Each tower of a cell stretcher stands on a ball-guide block that runs along a bridge. This part joins the tower's lowest slide to that block.

Datum: middle of the slide; x along the bridge, y across it.

- Below: a flat carrier plate, 7 mm thick, with clearance holes at x = -16 and 12, y = ±9. Under them the guide block has M3 threads, 5 mm deep. The same screws must hold carrier and part.
- Above: a flat slide base, 45 x 45 mm. Its M3 screws reach 5 mm below it, at x = ±12.4, y = -18.4 and at x = ±7.1, y = 16.8.
- On the other tower the part is turned by 180° under the slide. One part must serve both.
- A clamp knob begins at x = 31.
- Load: 12 N of weight and 1.2 N m tipping toward -y.
- Indoors, with occasional saline drips.
- 60 a year.

Two flat faces and two hole patterns suggest a plate. It is milled from 6061-T6 and anodised against the drips.

The four long screws pass through to the guide block, and their heads must not touch the slide. An M3 head is 3 mm high, so the counterbores are 3.3 mm deep. A thickness of 6.5 mm leaves 3.2 mm under the heads and takes the slide screws' full 5 mm of thread.

Tipping loads the slide's rear pair most. From the base's front edge they have a lever of 39.3 mm, so each carries about 1,200 / (2 x 39.3) = 15 N, which is little for M3 in aluminium.

To serve both towers, the slide's pattern is repeated mirrored in y. That makes eight threaded holes, of which four are used. The closest one keeps 4.7 mm of metal to a counterbore.

The plate is 51 mm square and centred, so its edge at x = 25.5 stays clear of the knob.

The model, in CadQuery:

```python
"""Adapter."""

import cadquery as cq

CLEAR = {2: 2.4, 2.5: 2.9, 3: 3.4, 4: 4.5}
SEAT_D = {2: 4.2, 3: 6}  # counterbores
RUNNER_X = -2
ADAPTER_W, ADAPTER_T, ADAPTER_SEAT = 51, 6.5, 3.3
TOWER_SCREWS = [(RUNNER_X + x, y) for x in (-14, 14) for y in (-9, 9)]
FRONT_HOLES, REAR_HOLES = [[(x, y) for y in (-across, across)] for x, across in ((-18.4, 12.4), (16.8, 7.1))]
HOST_HOLES = [(y, turn * x) for x, y in FRONT_HOLES + REAR_HOLES for turn in (-1, 1)]  # for a stage that lies across, either way round

adapter = (
    cq.Workplane("XY")
    .box(ADAPTER_W, ADAPTER_W, ADAPTER_T, centered=(True, True, False))
    .faces(">Z")
    .workplane(origin=(0, 0, 0))
    .pushPoints(TOWER_SCREWS)
    .cboreHole(CLEAR[3], SEAT_D[3], ADAPTER_SEAT)
    .pushPoints(HOST_HOLES)
    .hole(3)
)

result = adapter
```
